- Closes the right front corner of a driverless forklift's chassis, between floor plate and plastic cover. It carries no driving load but takes knocks from boots and pallets.
- Datum: truck's centre line, the skirt's rear end, and the top of the floor plate that it stands on.
- Front end: butts an 8 mm thick skirt at 219 mm from the centre line, 340 mm ahead of the rear end.
- Rear end: outer face 408.5 mm from the centre line.
- The cover's foot above follows a 1,000 mm arc in front, then an 80 mm corner radius. Its edge is 235 mm up, and falls to 204 mm over the last 216 mm. Leave a narrow, even gap.
- A scanner looks and is plugged in through the corner: open below 112 mm, from 301 mm off the centre line in front to 181 mm ahead of the rear end.
- A rating plate goes on the side, with two M3 screws 62 mm apart.
- Indoors; 200 a year.

The skirt is welded to the floor and butts an 8 mm neighbour, so I make it from 8 mm S235 too, laser-cut flat and rolled round one corner.

Following the cover exactly would mean rolling a 1,000 mm arc as well as the corner. Over the short front stretch a straight flat strays from that arc by less than 3 mm. So the piece is two flats with a single bend of 80 mm outside radius.

It stands 232 mm high, which leaves 3 mm under the cover. The top edge slopes down to 201 mm at the rear to keep the same gap.

The scanner's opening is cut from the lower edge in the flat blank. Above it 115 to 120 mm of plate runs on round the corner, so the skirt stays one piece. The two M3 threads go through the side, clear of the opening.

Hands and boots meet the edges, so the blank's long edges are brushed to a 0.4 mm round before it is bent.

The model, in build123d:

```python
"""Skirt right. x = 0 is the truck's centre line, the skirt's rear end lies at y = -804 with its front toward -y, and the floor plate's top is z = 75."""

import math
from itertools import pairwise
from build123d import *

Z = Vector(0, 0, 1)
SIDES = (1, -1)
EDGE_BREAK = 0.4  # on cut edges that lie open to the hand
FLOOR_Z, FLOOR_T = 60, 15
FLOOR_TOP = FLOOR_Z + FLOOR_T
BULK_Y = -890
SKIRT_T, SKIRT_TOP, SKIRT_SEAM = 8, 307, 219
SILL_Z = 187
SCAN_GAP_X = 305  # laid off from the seam along the slanting front, which puts the gap's edge at x = 301
SCAN_GAP_Y = -985
PLATE_Y = -917
PLATE_Z = 235
PLATE_SCREW = 31
FRONT_R = 1000
SKIRT_PLAN = (1168, 407, 1, 80)
WAIST_PLAN = (1167, 383, 4, 80)
CHEST_PLAN = (1132, 383, 4, 80)
COVER_Z, COVER_TOP = 310, 1212
FLARE_Z0, FLARE_Z1 = 342, 386
EAR_Y = -804
EAR_Z = 279
EAR_KNEE_Y = -1020


def sin(angle):
    return math.sin(math.radians(angle))


def cos(angle):
    return math.cos(math.radians(angle))


def tan(angle):
    return math.tan(math.radians(angle))


def seat(point, way, across=None):
    """The place at point whose z runs along way."""
    return Plane(point, across, way).location if across else Plane(point, z_dir=way).location


def outline(points, plane=Plane.XY):
    """A closed sketch through (u, v) or (u, v, corner radius)."""
    with BuildSketch() as shape:
        turn = sum(a[0] * b[1] - b[0] * a[1] for a, b in pairwise([*points, points[0]]))
        Polygon(*[p[:2] for p in points[:: 1 if turn > 0 else -1]], align=None)
        for point in points:
            if point[2:]:
                fillet(shape.vertices().sort_by_distance(point[:2])[0], point[2])
    return plane * shape.sketch


def folded(points, thick, radius, plane=Plane.XY):
    """Section of a sheet that lies left of the line through points, bent at that inside radius."""
    ways = [(Vector(b) - Vector(a)).normalized() for a, b in pairwise(points)]
    lefts = [Z.cross(w) for w in ways]
    mitres = [lefts[0], *[(a + b) / (1 + a.dot(b)) for a, b in pairwise(lefts)], lefts[-1]]
    radii = [((), ()), *[((radius + thick,), (radius,))[:: 1 if a.cross(b).Z > 0 else -1] for a, b in pairwise(ways)], ((), ())]
    near = [(*p, *r[0]) for p, r in zip(points, radii)]
    far = [(p[0] + m.X * thick, p[1] + m.Y * thick, *r[1]) for p, m, r in zip(points, mitres, radii)]
    return outline(near + far[::-1], plane)


def brushed(sheet, thick):
    """A bent sheet whose outline and slots are rounded on both faces, by brushing the flat blank; the brush passes over short notches."""
    with BuildPart() as piece:
        add(sheet)
        cut = piece.faces().filter_by(lambda face: face.area < thick * face.outer_wire().length / 2 and not any(e.is_closed for e in face.edges()))
        rims = [edge for face in cut for edge in face.edges()]
        fillet([e for e in rims if rims.count(e) == 1 and e.length > 5 * thick], EDGE_BREAK)
    return piece.part


def corner_of(plan, front_r=FRONT_R):
    """Centre of a plan's corner arc, and the angle from the middle at which that arc begins."""
    front, half, splay, r = plan
    x, y = half - r * cos(splay), BULK_Y + r * sin(splay) + front - front_r
    along = x * sin(splay) + y * cos(splay)
    run = along + math.sqrt(along**2 - x * x - y * y + (front_r - r) ** 2)
    x, y = x - run * sin(splay), y - run * cos(splay)
    return x, y + front_r - front, math.degrees(math.atan2(x, -y))


def on_plan(plan, u, back, front_r=FRONT_R):
    """Point and outward normal on a plan: u runs 0 to 1 over the front, to 2 round the corner, to 3 along the side as far as y = back."""
    front, half, splay, r = plan
    x, y, begin = corner_of(plan, front_r)
    angle = begin * u if u < 1 else begin + (90 - splay - begin) * min(u - 1, 1)
    normal = Vector(sin(angle), -cos(angle))
    if u < 1:
        return Vector(0, front_r - front) + normal * front_r, normal
    point = Vector(x, y) + normal * r
    return point + Vector(tan(splay), 1) * (back - point.Y) * max(u - 2, 0), normal


def between(a, b, share):
    return tuple(p + (q - p) * share for p, q in zip(a, b))


def cover_plan(z):
    if z >= FLARE_Z1:
        return between(WAIST_PLAN, CHEST_PLAN, (z - FLARE_Z1) / (COVER_TOP - FLARE_Z1))
    share = max(z - FLARE_Z0, 0) / (FLARE_Z1 - FLARE_Z0)
    return between(SKIRT_PLAN, WAIST_PLAN, (1 - cos(180 * share)) / 2)


def cover_seat(y, z, side, wall=0):
    """The place on the cover's flat side at (y, z), or so far within it."""
    plan = cover_plan(z)
    normal = Vector(side * cos(plan[2]), -sin(plan[2]))
    return seat(Vector(side * (plan[1] + (y - BULK_Y) * tan(plan[2])), y, z) - normal * wall, normal, Z)


SEAM_ANGLE = math.degrees(math.asin(SKIRT_SEAM / FRONT_R))


def skirt_line():
    """The outer face of a skirt corner in plan: from the seam, by the point where its two flats meet, to its end."""
    x, y, begin = corner_of(SKIRT_PLAN)
    start = Vector(SKIRT_SEAM + 0.5, FRONT_R * (1 - cos(SEAM_ANGLE)) - SKIRT_PLAN[0])
    end, to_corner = on_plan(SKIRT_PLAN, 3, EAR_Y)[0], Vector(x, y) - start
    way = to_corner.normalized().rotate(Axis.Z, -math.degrees(math.asin(SKIRT_PLAN[3] / to_corner.length)))
    side = Vector(sin(SKIRT_PLAN[2]), cos(SKIRT_PLAN[2]))
    meet = start + way * ((end - start).cross(side).Z / way.cross(side).Z)
    return [(p.X, p.Y) for p in (start, meet, end)]


def scan_gap():
    """The ends of the gap that a corner scanner looks through, and the way that the skirt runs at each."""
    start, meet, end = [Vector(p) for p in skirt_line()]
    front, side = (meet - start).normalized(), (end - meet).normalized()
    return start + front * (SCAN_GAP_X - start.X), end + side * (SCAN_GAP_Y - end.Y), front, side


def skirt_corner():
    """The right one. Its gap lets the scanner's beam out and the scanner's plug in."""
    a, b, front, side = scan_gap()
    meet = Vector(skirt_line()[1])
    gap = [a - Z.cross(front) * 20, meet + Vector(30, -30), b - Z.cross(side) * 20, b + Z.cross(side) * 40, a + Z.cross(front) * 40]
    with BuildPart() as skirt:
        extrude(folded(skirt_line(), SKIRT_T, SKIRT_PLAN[3] - SKIRT_T, Plane.XY.offset(FLOOR_TOP)), SKIRT_TOP - FLOOR_TOP)
        extrude(outline([(p.X, p.Y) for p in gap]), SILL_Z, mode=Mode.SUBTRACT)
        drop = COVER_Z - EAR_Z
        extrude(outline([(EAR_KNEE_Y, SKIRT_TOP), (2 * EAR_Y - EAR_KNEE_Y, SKIRT_TOP - 2 * drop), (EAR_Y, SKIRT_TOP + drop)], Plane.YZ), 500, mode=Mode.SUBTRACT)
    return skirt.part


RATING_PLATE = cover_seat(PLATE_Y, PLATE_Z, 1) * Rot(0, 0, 90)
PLATE_SCREWS = [(s * PLATE_SCREW, 0) for s in SIDES]

with BuildPart() as skirt:
    add(brushed(skirt_corner(), SKIRT_T))
    with Locations(*[RATING_PLATE * Pos(p) for p in PLATE_SCREWS]):
        Cylinder(1.5, 3 * SKIRT_T, mode=Mode.SUBTRACT)

result = skirt.part
```
